This is the coloured trim on the outside of the toy robot's black drive pods. It should read as two road wheels of a crawler track, linked together, and it does nothing else. Two per robot, 200,000 a year.

The pod's outer face is ABS, 2 mm thick. Taking the middle between the wheels as datum, it has two through holes of 6.1 mm at 29 mm to either side. The face is flat to about 0.1 mm out to 22 mm from each hole. Four small studs, 3.8 across, stand at 9.5 to the side and 19 above and below the middle; stay clear of them. You have 15 mm outward before the carton. Children will pick at its edges, and it must hold against a 67 N pull.

A single piece carries both wheels, so they can't go on crooked and there is only one part to handle. It is ABS, like the pod, so that solvent cement joins the two.

Each disc has a radius of 21.8, which keeps it on the flat of the face, and stands 4.2 high with a rounded edge that gives fingernails little to catch. Two bars, 9 wide and 3.2 high, link the discs and end 1.7 short of the studs. A cap 1 mm high marks each hub. The back is hollowed to leave about 1.6 mm, which saves plastic and avoids sink marks on a face that is all show. Only the caps are thicker, 2.6 mm round the pegs, and a slight sink may show there; look for it on the first mouldings.

Two 6 mm pegs enter the holes and set the position. They are bored out, again against sink. Cemented through the 2 mm wall, each offers π × 6 × 2 = 38 mm². A 67 N pull is worst at the top or bottom of a disc, where it prises about the opposite edge, 43.6 away, with the peg halfway. That puts 67 × 43.6 / 21.8 = 134 N on the peg, or 3.5 MPa even without the rim. A sound cemented joint in ABS bears 5 MPa or more once dry, so it holds.

CAD program (CadQuery, mm):

```python
"""Hub trim. The middle between the wheels is at X = 0, Y = 33; the pod's face is at Z = 0, with Z outward."""

import cadquery as cq

THIN = 1.6
RIB_DRAFT = 0.6
HUB_X = 29
HUB_Z = 33
HUBS = [(-HUB_X, HUB_Z), (HUB_X, HUB_Z)]
DISC_R, DISC_HIGH, DISC_EDGE, CAP_R, CAP_HIGH = 21.8, 4.2, 3.6, 6.8, 1
BAR_IN, BAR_OUT, BAR_HIGH, BAR_BLEND = 6.4, 15.4, 3.2, 2.5
TRIM_PEG_D, TRIM_PEG_LONG = 6, 3


def disc(r):
    return cq.Workplane("XY").pushPoints(HUBS).circle(r)


def rect(x0, x1, y0, y1):
    return cq.Workplane("XY").center((x0 + x1) / 2, (y0 + y1) / 2).rect(abs(x1 - x0), abs(y1 - y0))


def drafted(outline, z0, z1, draft=RIB_DRAFT, edge=0):
    """The outline drawn from z0 to z1, narrowing by the draft, with its far edge rounded."""
    body = outline.extrude(abs(z1 - z0), taper=draft)
    if edge:
        body = body.edges(">Z").fillet(edge)
    if z1 < z0:
        body = body.mirror("XY")
    return body.translate((0, 0, z0))


def twin_hub():
    """Two imitation road wheels and the two bars between them."""
    hubs = drafted(disc(DISC_R), 0, DISC_HIGH, 4, DISC_EDGE)
    for s in (-1, 1):
        bar = rect(-HUB_X + 10, HUB_X - 10, HUB_Z + s * BAR_IN, HUB_Z + s * BAR_OUT)
        hubs = hubs.union(drafted(bar, 0, BAR_HIGH, 6, BAR_HIGH - 0.8))
        # the seams where the bar runs into the discs
        hubs = (
            hubs.edges()
            .filter(
                lambda e: e.Center().z > 0.1
                and 5 < abs(e.Center().x) < HUB_X - 10
                and BAR_IN < s * (e.Center().y - HUB_Z) < BAR_OUT
            )
            .fillet(BAR_BLEND)
        )
    return hubs.union(drafted(disc(CAP_R), DISC_HIGH, DISC_HIGH + CAP_HIGH, 20, 0.7))


def make_hub_trim():
    trim = twin_hub().cut(drafted(disc(DISC_R - THIN), 0, DISC_HIGH - THIN, 4, DISC_EDGE - THIN))
    for s in (-1, 1):
        hollow = rect(-HUB_X + 10, HUB_X - 10, HUB_Z + s * (BAR_IN + THIN), HUB_Z + s * (BAR_OUT - THIN))
        trim = trim.cut(drafted(hollow, 0, BAR_HIGH - THIN, 6))
    trim = trim.union(drafted(disc(TRIM_PEG_D / 2), DISC_HIGH - 1, -TRIM_PEG_LONG, 0.5, 0.4))  # hollow pegs
    return trim.cut(drafted(disc(TRIM_PEG_D / 2 - 1.3), -TRIM_PEG_LONG, DISC_HIGH - 1))


result = make_hub_trim()
```
